The moving end of a pulley's compression spring needs a seat, 20,000 a year, that rides up and down 20 mm with a sheave in a dusty case. Counting heights from the flat bronze ring on which it lies, 69.5 mm across with a 52.3 mm bore, a 52 mm tube rises through the middle and must centre it; the spring is 65 mm outside, of 5.5 mm wire, and presses with 715 to 1,010 N. At full travel the rim of the opposite seat, 70 mm across, comes down to 24 mm.

The bronze ring supports the whole floor under the coils, so thin sheet is enough. The seat is a cup drawn from 1 mm DC01, then pierced, trimmed and zinc plated against rust.

Its 52.3 mm hole slides over the tube with 0.3 mm of play and centres the cup. The wall centres the spring in turn: it is 66 mm inside and 68 mm outside. A wall as wide as the ring would be 67.5 mm inside and leave 1.25 mm a side for a 65 mm coil, while the coil, 54 mm inside, has only 1 mm a side round the tube and would rub there first. The wall is 8 mm high, so that it holds only the end coil. The coils above grow some 0.7 mm across as the spring is pressed from its free 99 mm to 30.5 mm; in a high wall they would keep only 0.15 mm a side, less than a spring's usual tolerance, and could bind. The end coil has 0.5 mm a side and, with 0.15 mm from the hole's play, still clears the tube by 0.35 mm.

The inner corner has a 1.5 mm radius, which the sheet needs in drawing and which the round wire clears. The outside, at 68 mm, lies 0.75 mm inside the ring's edge, fully supported. At 8 mm high, the cup stays 16 mm from the opposite seat at full travel.

CAD program (CadQuery, mm):

```python
"""Lower seat."""

import cadquery as cq

SLIP = 0.3  # play of sheet-metal rings on what centres them
COVER_D = 52
CUP_D, CUP_H, CUP_T, CUP_R = 68, 8, 1, 1.5  # the wall centres the spring's end coil, 65 mm outside

hole, outer, t = (COVER_D + SLIP) / 2, CUP_D / 2, CUP_T

seat = (
    cq.Workplane("XZ")
    .moveTo(hole, 0)
    .lineTo(outer - t - CUP_R, 0)
    .tangentArcPoint((outer, t + CUP_R), relative=False)
    .lineTo(outer, CUP_H)
    .lineTo(outer - t, CUP_H)
    .lineTo(outer - t, t + CUP_R)
    .tangentArcPoint((outer - t - CUP_R, t), relative=False)
    .lineTo(hole, t)
    .close()
    .revolve(360, (0, 0, 0), (0, 1, 0))
)

result = seat
```
